I need the driving gear for the last stage of a toy carousel, 20,000 a year. It turns at 133 rpm and drives two nylon idlers on opposite sides, each with 16 teeth of module 0.5 at 20 degrees, on axes 8 mm from its own.

Heights run along the shaft from the housing's centre. The idlers' teeth reach from -4.2 to 0.4. A fixed plate lies below, with its top at -4.9, and a turning drum above, from 1.0. The 2 mm steel shaft comes up through the plate, is knurled at its end and stops at -1.0.

If someone spins the ride by hand, the gear sees 23 mN m before a clutch lets go. It runs dry.

Centres of 8 mm with 16-tooth idlers at module 0.5 leave one answer: 16 teeth. Acetal runs dry against nylon, and injection moulding gives teeth and bore in one shot.

The teeth cover the idlers' full 4.6 mm. The 23 mN m splits over two meshes at a 4 mm radius, or 2.9 N each. That bends a tooth with about 2.9 / (4.6 x 0.5 x 0.3) = 4 MPa, so no wider gear is needed.

The bore is blind: 1.96 mm across and 3.7 deep, with its floor at -1.0 where the shaft ends. The press is 0.04 mm tight and the knurl carries the torque. The floor sets the gear's height on the shaft, and the closed end above it takes a pin gate at its centre, so the teeth fill evenly.

A 3.9 mm hub runs down to -4.7. Only this small face can touch the plate, after 0.2 mm.

CAD program (FreeCAD, mm):

```python
"""Sun gear."""

from math import acos, cos, degrees, pi, radians, sin, tan

import FreeCAD as App
import Part
from FreeCAD import Vector

PITCH = 68
JOINT = PITCH / 2  # from the housing's centre to its joint with the next housing
GRIP = 0.04  # interference of round seats that also have a knurl or lie trapped
RIB_DRAFT = 0.6
PLAY = 0.2  # running clearance and end play
FIT = 0.1  # clearance between the fixed plate and the floor under it
SHAFT_D, SHAFT_CHAMFER = 2, 0.25
SEAT_D = SHAFT_D - GRIP
LONG_SEAT = 9.5
SHAFT_END = JOINT - LONG_SEAT
SUN_SHAFT_L = 23.5
MODULE = 0.5
PRESSURE = 20
BACKLASH = 0.1
SUN_TEETH = 16
GEAR_HUB_D = 3.9
RING_FLOOR = 7
PLATE_T = 2
PLATE_LOW = FIT - RING_FLOOR
PLATE_TOP = PLATE_LOW + PLATE_T
SUN_LOW, SUN_TOP = -4.2, 0.4


def polar(radius, angle):
    return Vector(radius * cos(radians(angle)), radius * sin(radians(angle)), 0)


def tapered(d, z0, z1, draft=RIB_DRAFT):
    """A round boss or core along z, d across at z0 and narrower toward z1."""
    height = abs(z1 - z0)
    end_r = d / 2 - height * tan(radians(draft))
    return Part.makeCone(d / 2, end_r, height, Vector(0, 0, z0), Vector(0, 0, z1 - z0))


def bore(d, mouth, floor, lead):
    """A round seat along z, d across, with a lead-in at its mouth."""
    way = Vector(0, 0, floor - mouth).normalize()
    start = Vector(0, 0, mouth)
    lead_in = Part.makeCone(d / 2 + lead, d / 2, lead, start, way)
    seat = Part.makeCylinder(d / 2, abs(floor - mouth) - lead, start + way * lead, way)
    return lead_in.fuse(seat).removeSplitter()


def teeth(count, shift=0, addendum=1, dedendum=1.35, thinning=BACKLASH / 2):
    """An involute outline with a tooth on +x."""
    pitch_r = MODULE * count / 2
    base_r = pitch_r * cos(radians(PRESSURE))
    tip_r, root_r = pitch_r + MODULE * (addendum + shift), pitch_r - MODULE * (dedendum - shift)
    thickness = MODULE * (pi / 2 + 2 * shift * tan(radians(PRESSURE))) - thinning
    foot_r = max(base_r, root_r + 0.2 * MODULE)

    def half_angle(r):
        involute = [tan(a) - a for a in (radians(PRESSURE), acos(base_r / r))]
        return degrees(thickness / (2 * pitch_r) + involute[0] - involute[1])

    flank = [(r, half_angle(r)) for r in (foot_r, 0.6 * foot_r + 0.4 * tip_r, tip_r)]
    step, edges = 360 / count, []
    for a in (k * step for k in range(count)):
        rising, falling = [polar(r, a - h) for r, h in flank], [polar(r, a + h) for r, h in flank[::-1]]
        gap = [falling[-1], polar(root_r, a + step / 2), polar(foot_r, a + step - flank[0][1])]
        edges += [Part.Arc(*arc).toShape() for arc in (rising, (rising[-1], polar(tip_r, a), falling[0]), falling, gap)]
    return Part.Face(Part.Wire(edges))


def toothed(outline, z0, z1):
    return outline.translated(Vector(0, 0, z0)).extrude(Vector(0, 0, z1 - z0))


gear = toothed(teeth(SUN_TEETH), SUN_LOW, SUN_TOP)
gear = gear.fuse(tapered(GEAR_HUB_D, SUN_LOW, PLATE_TOP + PLAY)).removeSplitter()
gear = gear.cut(bore(SEAT_D, PLATE_TOP + PLAY, SUN_SHAFT_L - SHAFT_END, SHAFT_CHAMFER))

result = gear
Part.show(result)
```
